Below a sorting gate, metal pins 5 to 6 mm across and up to 12.5 mm long fall through an aluminium chute and then through an inductive ring sensor that counts them. The chute has to stand back from the sensor's coil, so there is a 10 mm gap that something must bridge.

Measured from the sensor's top face: the chute's underside is at 10 mm, with a recess 15.1 mm wide and 2 mm deep round its 11 mm bore. The sensor's bore is 12 mm, on the same axis. No metal may lie in the gap, and pins must not catch on the way. The piece is trapped between chute and sensor when the sensor is screwed on. Four a year.

Metal would disturb the coil, so this is a plastic tube. I choose acetal: it turns cleanly and steel pins slide on it. Four a year is a few minutes on a lathe, with no mould.

The bore is 11.5 mm, between the chute's 11 and the sensor's 12. Each step on the way down opens outward, so a falling pin meets no ledge. The outside is 15 mm, which fits the 15.1 mm recess and centres the tube, and leaves a wall of 1.75 mm.

From the sensor's face to the recess's floor is 12 mm. I make the tube 11.9 mm long, so that the sensor seats on the chute and doesn't clamp the tube first. It needs no fastener. All edges have 0.3 mm chamfers, and both ends are alike, so it can't go in upside down.

The part in build123d (millimetres):

```python
"""Drop tube. Stands on the ring sensor, with its upper end in the chute."""

from build123d import *

DROP_FREE = 10
TUBE_D, TUBE_BORE, TUBE_SINK, TUBE_PLAY = 15, 11.5, 2, 0.1  # a plastic tube leads the parts across that gap


def outline(points, plane=Plane.XY):
    with BuildSketch(plane) as sketch:
        with BuildLine():
            Polyline(*points, close=True)
        make_face()
    return sketch.sketch


def spin(points, mode=Mode.ADD):
    """Revolves (radius, height) points about z."""
    revolve(outline(points, Plane.XZ), Axis.Z, mode=mode)


def chamfered_tube(d, bore, z0, z1, edge=0.5):
    r, b = d / 2, bore / 2
    return [(b + edge, z0), (r - edge, z0), (r, z0 + edge), (r, z1 - edge), (r - edge, z1), (b + edge, z1), (b, z1 - edge), (b, z0 + edge)]


TUBE_L = DROP_FREE + TUBE_SINK - TUBE_PLAY
TUBE_SHAPE = chamfered_tube(TUBE_D, TUBE_BORE, 0, TUBE_L, 0.3)

with BuildPart() as tube:
    spin(TUBE_SHAPE)

result = tube.part
```
